In a three-pole switch, two of these insulating rotors, 60,000 a year, each turn one pole's contacts through 90 degrees and pass the drive to the next pole. Take the pole's middle plane as zero. The drive comes from an oblong socket of 14.6 x 12.6 mm, between 13.5 and 23 mm. The next rotor's spigot, 14.5 x 12.5 mm, arrives from the other side and ends at -21.5 mm; that rotor's shoulder is at -31 mm. The housing's bore is 29 mm near zero and narrows to 28.2 mm at -30.8 mm; on the drive side it ends at a rib with a 22.1 mm bore from 11 to 13.2 mm. Two pairs of copper blades cross the axis, 16.1 mm wide and 10.4 mm over their backs, with a bowed spring behind each pair and a locator whose ears are 20.2 mm apart. A stuck contact can load the drive with 18 N m. Neighbouring poles differ by 690 V.

No metal may run from pole to pole, so the torque goes through the moulding itself. Long-fibre SMC is compression moulded along the cross opening, and one side core forms the socket.

- **Drive:** the 14.5 x 12.5 mm spigot sees 18,000 / (0.22 x 14.5 x 12.5²) = 36 MPa. Its unequal sides prevent assembly a quarter turn out. It is set on a corner, so its flats release from the mould.
- **Socket:** 9.5 mm deep from -30.5 mm, in a 28 mm hub. At the corners about 5 mm of wall remains to resist bursting.
- **Contacts:** an opening of 16.2 x 14.5 mm guides the blades and leaves about 2 mm for each spring. Pips 2 mm across hold the springs. Flats 20 mm apart take the locator's ears.
- **Location:** the hub's shoulder at 10.7 mm stands 0.3 mm from the rib, and a 21.8 mm journal runs in its bore.

The model, in CadQuery:

```python
"""Rotor. Its socket drives the next pole."""

from math import atan2, degrees, radians, tan
import cadquery as cq

DRAFT, PLAY, FIT = 0.5, 0.3, 0.1
PITCH = 44
HUB_BORE = 29
HUB_DEEP = 11
HUB_D, HUB_END, JOURNAL = 28, HUB_DEEP - PLAY, 21.8
SPIGOT, KEY_R, SOCKET_AT, SOCKET_DEEP, END_GAP = (14.5, 12.5), 1.5, 13.5, 9.5, 0.5
OPENING_W = 16.2
OPENING_H = 14.5
HUB_FLATS = 20
PIP_D = 2
PIP_H = 0.4


def oblong(size, play=0, angle=0):
    """A drive key that can't be fitted a quarter turn out, so that the handle tells the truth."""
    return cq.Sketch().rect(size[0] + play, size[1] + play, angle).vertices().fillet(KEY_R + play / 2)


def rotor_step(d, z0, z1):
    """A length of rotor, its ends drafted along the cross opening."""
    drop = HUB_D * tan(radians(DRAFT))
    cylinder = cq.Workplane(origin=(0, 0, -PITCH)).circle(d / 2).extrude(2 * PITCH)
    return (
        cq.Workplane("XZ", origin=(0, HUB_D, 0))
        .polyline([
            (0, z0), (HUB_D, z0 + drop), (HUB_D, z1 - drop),
            (0, z1), (-HUB_D, z1 - drop), (-HUB_D, z0 + drop),
        ])
        .close()
        .extrude(2 * HUB_D)
        .intersect(cylinder.rotate((0, 0, 0), (0, 0, 1), 90))
    )


def spigot_outline(play=0):
    """It stands on a corner, so that all four flats leave the mould."""
    return oblong(SPIGOT, play, degrees(atan2(*[side - 2 * KEY_R for side in SPIGOT])))


def rotor_body(hub_from):
    """The hub for one pole's blades, its journal, and the tapered spigot by which it is driven."""
    root, tip = SOCKET_AT - END_GAP - PLAY, SOCKET_AT + SOCKET_DEEP - END_GAP
    spigot = (
        cq.Workplane(origin=(0, 0, root))
        .placeSketch(spigot_outline())
        .extrude(tip + FIT - root, taper=DRAFT)
    )
    reach = JOURNAL / 2 - 1  # takes in the foot of the spigot, but not the journal's rim
    body = (
        rotor_step(HUB_D, hub_from, HUB_END)
        .union(rotor_step(JOURNAL, 0, SOCKET_AT - END_GAP))
        .union(spigot)
        .edges(cq.selectors.BoxSelector((-reach, -reach, root), (reach, reach, SOCKET_AT), boundingbox=True))
        .fillet(0.4)
        .faces(">Z")
        .edges()
        .chamfer(0.5)
        .intersect(rotor_step(HUB_BORE, -PITCH, tip))
    )

    opening = (
        cq.Workplane("YZ")
        .placeSketch(cq.Sketch().rect(OPENING_W, OPENING_H).vertices().fillet(0.5))
        .extrude(HUB_D, taper=-DRAFT)
    )
    # flats for the locator's ears
    flat = (
        cq.Workplane("YZ", origin=(HUB_FLATS / 2, 0, 0))
        .rect(2 * HUB_D, OPENING_H + 2 * PLAY)
        .extrude(HUB_D / 2, taper=-DRAFT)
    )
    for tool in (opening, flat):
        body = body.cut(tool).cut(tool.mirror("YZ"))

    # pips over which the contact springs snap
    pip = (
        cq.Workplane(origin=(0, 0, -OPENING_H / 2 - FIT))
        .circle(PIP_D / 2)
        .extrude(PIP_H + FIT, taper=5)
    )
    return body.union(pip).union(pip.mirror("XY"))


mouth = SOCKET_AT - PITCH
socket = (
    cq.Workplane(origin=(0, 0, mouth))
    .placeSketch(spigot_outline(FIT))
    .extrude(SOCKET_DEEP, taper=DRAFT)
)

result = rotor_body(mouth).cut(socket)
```
